The crank arm of a counter coffee grinder joins the drive shaft to the grip. The shaft lies level, 267 mm above the counter.

Datum: the outer face of the shaft's bearing boss, 22 mm across. The shaft has a shoulder at 0.15 mm, then a 7.92 mm square up to 9.15 mm, then an M6 thread to 17.15 mm for a square nut 5 mm thick. The arm's inner face also limits the shaft's inward play against the boss.

The grip turns on a 9 mm steel pin with an 8 mm end that must sit fast in the arm. It is 25.5 mm thick and needs 75 mm free below it.

Turning takes up to 4.9 N m, and the hand should give no more than 30 N. On a jam it pulls 100 N, centred 52 mm outside the arm. The drive lets go at 22 N m, so keep that pull well below this. It may be dropped. 1,500 a year.

The radius comes first. 4.9 N m at 30 N needs 163 mm, and the knuckles allow 179 mm. I take 164 mm, because a 100 N pull then makes 16.4 N m and leaves the drive a good margin below 22.

Ductile iron survives a drop that could snap grey iron, and sand casting gives the curved arm cheaply. It is cast flat, parted through its middle, with 8° of draft on hub and eye.

The arm bows 46 mm. Its oval section is 15 × 8.5 mm at the hub and 11 × 6.5 mm at the eye, wide in the plane of turning. The grip's offset loads it most beside the eye: about 100 × 52 / 45.6 = 114 MPa.

The hub is 22 mm across and 11 mm thick with a broached 8 mm square. It is 2 mm longer than the shaft's square, so the nut clamps the hub against the shoulder. The 7 mm eye has an 8 mm hole, countersunk on its inner side so that the pin can be riveted.

The model, in CadQuery:

```python
"""Crank. The origin is on the shaft's axis in the middle of the hub, 5.65 mm outside the boss's face; Z points outward, to the grip."""

from math import cos, radians, sin, tan
import cadquery as cq

CRANK_R, CRANK_BOW, CRANK_HUB_D, CRANK_HUB_T, EYE_D, EYE_T = 164, 46, 22, 11, 17, 7
SQUARE = 8
EYE_HOLE = 8
EYE_SINK = 10
SHAFT_POSE = 45
CRANK_POSE = 14
DRAFT = radians(8)


def turned(d, t):
    """A solid of revolution about Z, drafted both ways from a rounded middle."""
    h = t / 2
    r = d / 2 + 0.2 - h * tan(DRAFT)
    round_r = 2 * t
    round_z = round_r * sin(DRAFT)
    round_x = d / 2 + 0.2 - round_z * tan(DRAFT)
    crest = d / 2 + 0.2 - round_r * (1 / cos(DRAFT) - 1)
    return (
        cq.Workplane("XZ")
        .moveTo(0, -h)
        .lineTo(r, -h)
        .lineTo(round_x, -round_z)
        .threePointArc((crest, 0), (round_x, round_z))
        .lineTo(r, h)
        .lineTo(0, h)
        .close()
        .revolve(360, (0, 0), (0, 1))
    )


def crank_body():
    """The bowed arm between its hub and its eye."""
    path = cq.Workplane("XY").threePointArc((CRANK_R / 2, CRANK_BOW), (CRANK_R, 0))
    line = path.val()
    sections = cq.Workplane("XY")
    for at, width, thickness in ((0, 15, 8.5), (0.5, 13, 7.5), (1, 11, 6.5)):
        tangent = line.tangentAt(at)
        plane = cq.Plane(line.positionAt(at), tangent.cross(cq.Vector(0, 0, 1)), tangent)
        sections = sections.copyWorkplane(cq.Workplane(plane)).ellipse(width / 2, thickness / 2)
    body = sections.sweep(path, multisection=True)
    for x, d, t in ((0, CRANK_HUB_D, CRANK_HUB_T), (CRANK_R, EYE_D, EYE_T)):
        body = body.union(turned(d, t).translate((x, 0, 0)))
    return body


square = (
    cq.Workplane("XY")
    .box(SQUARE, SQUARE, 2 * CRANK_HUB_T)
    .rotate((0, 0, 0), (0, 0, 1), CRANK_POSE - SHAFT_POSE)
)

crank = (
    crank_body()
    .cut(square)
    .copyWorkplane(cq.Workplane("YX", origin=(CRANK_R, 0, -EYE_T / 2)))
    .cskHole(EYE_HOLE, EYE_SINK, 90)
)

result = crank
```
